Each of the four motors of a toy quadcopter ends just above the floor and serves as a landing leg. It needs a soft end that also keeps the motor in place. Heights in mm from the floor, on the motor's axis.

- Motor: 7.0 across, flat base at 4.5. It must be held upward against a stop in its socket.
- Two wires, 0.6 each, leave the base 1 mm off the axis, side by side. They must turn upward past the motor's side with a bend radius of 1.9.
- Socket: two legs, 3.2 wide, stand on opposite sides of the motor, at right angles to the wires' direction. Each ends at 4.7 in a barb with an upward ledge at 5.9, which reaches from the leg's outer face, at radius 4.4, out to radius 4.9.
- Landing: 3.5 N up and 2.8 N sideways.
- It must come off by hand for a new motor.
- 800,000 a year.

It has to stretch over barbs and cushion a landing, which suits a rubbery TPE. At 800,000 a year I injection mould it.

The cup is 8.1 mm across at the motor's base and ends 7.2 mm above the floor. Its seat is 6.8 mm wide for the 7.0 mm can, so it stays on the motor before the two go into the socket together. The can's base rests on a ring 0.6 mm wide.

Two straps reach round the socket's legs, each with an eye 3.4 mm wide. The eye's upper edge sits at 5.6 mm, 0.3 mm below the barb's ledge. At these exact sizes the strap is stretched by 0.3 mm once it has snapped over, and pushes the motor up against its stop. The can's length, the socket and the foot can each be off by about 0.1 mm, 0.3 mm in all. With the edge only 0.05 mm below the ledge, that would leave up to 0.25 mm of slack; with 0.3 mm the strap is not slack even then. At the other extreme it is stretched by 0.6 mm, over an eye about 1 mm high, which a rubbery TPE bears.

On one side a hood, 2.8 mm wide inside, folds the wires upward round the radius they need. It also shows which way the motor is turned. Below, a hollow stub 4 mm across meets the floor.

The part in FreeCAD (millimetres):

```python
"""Foot. It goes on the can first: its hood folds the wires upward, and is the key that the motor is gripped and clocked by.
Then it snaps over the socket's barbs, and so holds the motor up against the lip."""

import math
import FreeCAD as App
import Part
from FreeCAD import Vector

Z_MOTOR = 4.5
DRAFT = 0.7
LEAD_IN = 0.3
EASE = 0.15
PLAY, ROOM = 0.1, 0.2  # a side: close, and free
SOCKET_D = 8.5
LIP_T = 0.8
LEG_W = 3.2
LEG_DRAFT = 3
BARB_L = 1.2
CAN_D = 7
CAN_L = 16
Z_SHOULDER = Z_MOTOR + CAN_L
Z_LIP = Z_SHOULDER + LIP_T
Z_LEG = Z_MOTOR + ROOM
Z_BARB = Z_LEG + BARB_L
FOOT_D, FOOT_H, FOOT_GRIP, STUB_D, STUB_H, FOOT_WALL, FOOT_SEAT = 8.1, 7.2, 0.2, 4, 2, 0.65, 0.6
STRAP_T, EYE_W, HOOD_W = 0.75, LEG_W + 2 * PLAY, 2.8
STRETCH = 0.3  # of a strap over its barb: none is slack when can, socket and foot are each off by 0.1
WIRE_D = 0.6
WIRE_BEND = 1.9
WIRE_EXIT = 1
WIRE_RISE = WIRE_EXIT + 2 * WIRE_BEND


def lean(height, angle=DRAFT):
    return height * math.tan(math.radians(angle))


def profile(points, radius=0):
    """A face in the XZ plane through (x, z), with its second corner rounded to this radius."""
    points = [Vector(x, 0, z) for x, z in points]
    if not radius:
        return Part.Face(Part.makePolygon(points + points[:1]))
    before, corner, after = points[:3]
    u = (before - corner).normalize()
    v = (after - corner).normalize()
    half = u.getAngle(v) / 2
    start = corner + u * (radius / math.tan(half))
    end = corner + v * (radius / math.tan(half))
    middle = corner + (u + v).normalize() * (radius / math.sin(half) - radius)
    sides = Part.makePolygon([end] + points[2:] + [before, start])
    return Part.Face(Part.Wire(sides.Edges + [Part.Arc(start, middle, end).toShape()]))


def turned(points, radius=0):
    """A body of revolution about z through (radius, z)."""
    return profile(points, radius).revolve(Vector(0, 0, 0), Vector(0, 0, 1), 360)


def slab(face, half_width):
    """A face in the XZ plane, extruded this far each way."""
    return face.translated(Vector(0, -half_width, 0)).extrude(Vector(0, 2 * half_width, 0))


def socket_r(z):
    return SOCKET_D / 2 + lean(Z_LIP - z)


def leg_slab(width, z0, z1):
    """A slab across the socket, of this width at the tips of its legs."""
    points = [(side * (width / 2 + lean(z - Z_LEG, LEG_DRAFT)), z) for side, z in ((-1, z0), (1, z0), (1, z1), (-1, z1))]
    return slab(profile(points), SOCKET_D)


def wire_loop(margin):
    """The room in which a motor's wires turn upward, with this margin round it."""
    near, far, low = WIRE_EXIT - WIRE_D - margin, WIRE_RISE + WIRE_D * 0.8 + margin, Z_MOTOR - WIRE_BEND - WIRE_D * 0.8 - margin
    points = [(near, low), (far, low), (far + lean(FOOT_H - low, 1), FOOT_H), (near, FOOT_H)]
    return slab(profile(points, WIRE_BEND + margin), HOOD_W / 2 + margin)


def rectangle(x0, x1, width, z):
    y = width / 2
    return Part.makePolygon([Vector(x0, -y, z), Vector(x1, -y, z), Vector(x1, y, z), Vector(x0, y, z), Vector(x0, -y, z)])


can, cup, stub = (CAN_D - FOOT_GRIP) / 2, FOOT_D / 2, STUB_D / 2
strap, eye_top, hip = socket_r(Z_BARB) - FOOT_GRIP / 2, Z_BARB - STRETCH, Z_MOTOR - 0.5
foot = turned([(0, 0), (stub - 0.1, 0), (stub, STUB_H), (cup, hip), (cup + lean(FOOT_H - Z_MOTOR, 1), FOOT_H), (0, FOOT_H)], 1)
foot = foot.fuse(wire_loop(FOOT_WALL)).removeSplitter()
# a strap round each leg
straps = turned([(0, hip), (cup - PLAY, hip), (strap + STRAP_T, Z_BARB - LEAD_IN), (strap + STRAP_T + lean(FOOT_H - Z_BARB, 1), FOOT_H), (0, FOOT_H)])
foot = foot.fuse(straps.common(leg_slab(EYE_W + 2 * FOOT_WALL, hip, FOOT_H))).removeSplitter()
# seat for the can, room for the wires, and an eye for each barb
hollow = stub - FOOT_WALL - 0.2
foot = foot.cut(turned([(0, 1), (hollow - 0.1, 1), (hollow, STUB_H + 0.4), (can - FOOT_SEAT, Z_MOTOR - 0.3), (can - FOOT_SEAT, Z_MOTOR), (can, Z_MOTOR), (can, FOOT_H - LEAD_IN), (can + EASE, FOOT_H), (0, FOOT_H)]))
foot = foot.cut(wire_loop(0))
flare = lean(LEAD_IN, 30)
foot = foot.cut(Part.makeLoft([
    rectangle(0, WIRE_RISE + WIRE_D, HOOD_W, FOOT_H - LEAD_IN),
    rectangle(-flare, WIRE_RISE + WIRE_D + flare, HOOD_W + 2 * flare, FOOT_H),
], True, True))
eyes = turned([(0, Z_MOTOR), (FOOT_D, Z_MOTOR), (FOOT_D, eye_top), (strap, eye_top), (strap, FOOT_H - LEAD_IN), (strap + EASE, FOOT_H), (0, FOOT_H)])
foot = foot.cut(eyes.common(leg_slab(EYE_W, Z_MOTOR, FOOT_H)))

result = foot.removeSplitter()
Part.show(result)
```
